A spindle's rear bearings slide under spring load in this part, which also passes water and three phase leads; 2,000 a year. Datum is the rear cap's seat (92 mm cavity); forward is negative. The aluminium body ends at -12 mm with a 96.5 mm register and four tapped M5 holes on 108 mm at 0, 100, 180 and 260 degrees, inside a 121 mm sleeve that stops 0.2 mm short of the cap. Two 7205C bearings (52 mm) lie at -31 to -1 mm, a 4 mm thrust ring before them, then twelve 6 mm springs on a 43 mm circle, 10.5 mm long, 685 N together. A hard pull must seat the ring after 0.15 mm. The shaft is 31 mm; the winding ends at -54 mm. Water ports lie at radius 54 mm, 155 and 205 degrees, with 6 x 1.5 O-rings toward the cap. The cap's M5 screws sit on 108 mm at 50, 135, 225 and 310 degrees; a bearing cover needs three M3 on 59 mm.

Bearings that must slide, yet not rattle, need a bore that grows with them, so this is C45 and not aluminium. It is turned, drilled, stress-relieved, ground and nickel plated against the water, with the bore and the spigot masked: 0.01 mm of nickel would close the bore by 0.02 mm and could hold the bearings fast. The bore is 52.010 to 52.020 mm, ground in one holding with the 96.48 mm spigot.

The bore's floor lies at -35.15 mm, which leaves the thrust ring its 0.15 mm of travel. Twelve pockets, 6.5 mm wide and 10.35 mm deep, guide the springs and keep 3.5 mm of steel under them. A 32 mm hole clears the shaft by 0.5 mm.

The 12 mm flange fits inside the sleeve. Its rear face holds the two O-ring pockets, each with a shallow groove outward, so a weep shows outside. A 91.85 mm pilot, 3 mm high, centres the cap and dams the way inward. The leads pass a 9 mm hole outside the 64 mm boss, countersunk at both ends to spare their insulation.

The model, in FreeCAD:

```python
"""Rear seat. z = 0 is the flange's rear face. Sliding seat, G6, for two 7205C."""

import FreeCAD as App
import Part
from FreeCAD import Vector

BODY_D, BODY_L = 125, 298
EDGE, LEAD_IN = 0.5, 1  # chamfers
RELIEF_W, RELIEF_DEEP = 2.5, 0.3  # run-out for the grinding wheel
SLIP = 0.02
RING_GAP = 0.3
TAP_DRILL = {3: 2.5, 4: 3.3, 5: 4.2, 6: 5}
CLEARANCE = {3: 3.4, 5: 5.5}
SCREW, COUNTERBORE_D, SMALL_SCREW = 5, 9, 3
REAR_OD = 52
REAR_INNER_D = 31
REAR_AT = 233
REAR_CAP_L = 34
PORT_R, PORT_ANGLES = 54, (155, 205)  # inlet, outlet
CAVITY_D = 92
REAR_CIRCLE = 108
REAR_SINK = 6
SEAT_ANGLES, CAP_ANGLES = (0, 100, 180, 260), (50, 135, 225, 310)  # uneven: they bolt on only with the waterways in line
SMALL_THREAD_L = 7.4
SMALL_DEEP = 8.5
REAR_CAP_AT = BODY_L - REAR_CAP_L
SEAT_L, SEAT_FLANGE_L, SEAT_SPIGOT_D, SEAT_SPIGOT_L, SEAT_BOSS_D = 49, 12, 96.5, 8, 64
PILOT_D, PILOT_L = CAVITY_D - 0.15, 3  # centres the rear cap and dams its joint
SPRINGS, SPRING_CIRCLE, POCKET_D = 12, 43, 6.5
SPRING_L = 10.5
THRUST_L = 4
PULL_GAP = 0.15  # a harder pull seats the thrust ring before the balls in the spindle's front bearings reach their low shoulder
LEAD_HOLE, LEAD_R = 9, 39
COVER_CIRCLE = 59
COVER_SCREWS = 3
THRUST_AT = REAR_AT - THRUST_L
SEAT_BORE_DEEP = REAR_CAP_AT - THRUST_AT + PULL_GAP
POCKET_DEEP = SPRING_L - PULL_GAP
SLEEVE_BORE = 121
WATERWAY = 5
PORT_SEAL_D, PORT_SEAL_CORD, PORT_SEAL_DEEP = 6, 1.5, 1.15
PORT_POCKET_D = PORT_SEAL_D + 2 * PORT_SEAL_CORD
WEEP_W, WEEP_DEEP = 2, 0.3


def half_section(*corners):
    """The sketch of a turned piece. A corner is (diameter, z) or (diameter, z, chamfer)."""
    sharp = [Vector(d / 2, 0, z) for d, z, *_ in corners]
    points = []
    for i, corner in enumerate(corners):
        if len(corner) == 3:
            for neighbour in (sharp[i - 1], sharp[(i + 1) % len(sharp)]):
                points.append(sharp[i] + (neighbour - sharp[i]).normalize() * corner[2])
        else:
            points.append(sharp[i])
    return Part.Face(Part.makePolygon(points + points[:1]))


def groove(d_from, d_floor, d_to, z, width=RELIEF_W):
    """The corners of a groove from z on; a negative width runs toward the nose."""
    return [(d_from, z), (d_floor, z), (d_floor, z + width), (d_to, z + width)]


def around(radius, angles, z=0):
    return [App.Placement(Vector(0, 0, 0), App.Rotation(Vector(0, 0, 1), angle))
            * App.Placement(Vector(radius, 0, z), App.Rotation()) for angle in angles]


def hole(radius, depth=SEAT_L):
    """A drill that goes down from the origin."""
    return Part.makeCylinder(radius, depth, Vector(0, 0, -depth))


def tapped_hole(size, thread_l, depth):
    return [hole(TAP_DRILL[size] / 2, depth), hole(size / 2, thread_l)]


def seal_pocket():
    """A port O-ring's pocket. Its groove leads a weep away from the winding, out to the sleeve's seam."""
    return [hole(PORT_POCKET_D / 2, PORT_SEAL_DEEP),
            Part.makeBox(BODY_D / 2 - PORT_R, WEEP_W, WEEP_DEEP, Vector(0, -WEEP_W / 2, -WEEP_DEEP))]


def placed(tools, places):
    return [tool.transformed(place.toMatrix()) for place in places for tool in tools]


bore, spigot, flange, baffle = REAR_OD + SLIP, SEAT_SPIGOT_D - SLIP, SLEEVE_BORE - RING_GAP, REAR_INNER_D + 1
boss = -SEAT_FLANGE_L - SEAT_SPIGOT_L
section = half_section((baffle, -SEAT_L, EDGE), (SEAT_BOSS_D, -SEAT_L, LEAD_IN), (SEAT_BOSS_D, boss), (spigot, boss, EDGE),
                       *groove(spigot, spigot - 2 * RELIEF_DEEP, flange, -SEAT_FLANGE_L - RELIEF_W), (flange, 0, EDGE),
                       (PILOT_D, 0), (PILOT_D, PILOT_L, EDGE), (bore, PILOT_L, EDGE),
                       *groove(bore, REAR_OD + 2 * RELIEF_DEEP, baffle, RELIEF_W - SEAT_BORE_DEEP, -RELIEF_W))
seat = section.revolve(Vector(0, 0, 0), Vector(0, 0, 1), 360)

spring_angles = [i * 360 / SPRINGS for i in range(SPRINGS)]
cover_angles = [i * 360 / COVER_SCREWS for i in range(COVER_SCREWS)]
cuts = placed([hole(POCKET_D / 2, POCKET_DEEP)], around(SPRING_CIRCLE / 2, spring_angles, -SEAT_BORE_DEEP))
cuts += placed([hole(CLEARANCE[SCREW] / 2), hole(COUNTERBORE_D / 2, REAR_SINK)], around(REAR_CIRCLE / 2, SEAT_ANGLES))
cuts += placed([hole(SCREW / 2)], around(REAR_CIRCLE / 2, CAP_ANGLES))
cuts += placed([hole(WATERWAY / 2)] + seal_pocket(), around(PORT_R, PORT_ANGLES))
cuts += placed(tapped_hole(SMALL_SCREW, SMALL_THREAD_L, SMALL_DEEP), around(COVER_CIRCLE / 2, cover_angles, PILOT_L))

# the lead hole, countersunk at both ends
lead_r = LEAD_HOLE / 2
cuts += [Part.makeCylinder(lead_r, PILOT_L - boss + 2, Vector(-LEAD_R, 0, boss - 1)),
         Part.makeCone(lead_r, lead_r + LEAD_IN, LEAD_IN, Vector(-LEAD_R, 0, PILOT_L - LEAD_IN)),
         Part.makeCone(lead_r + LEAD_IN, lead_r, LEAD_IN, Vector(-LEAD_R, 0, boss))]

result = seat.cut(cuts)
Part.show(result)
```
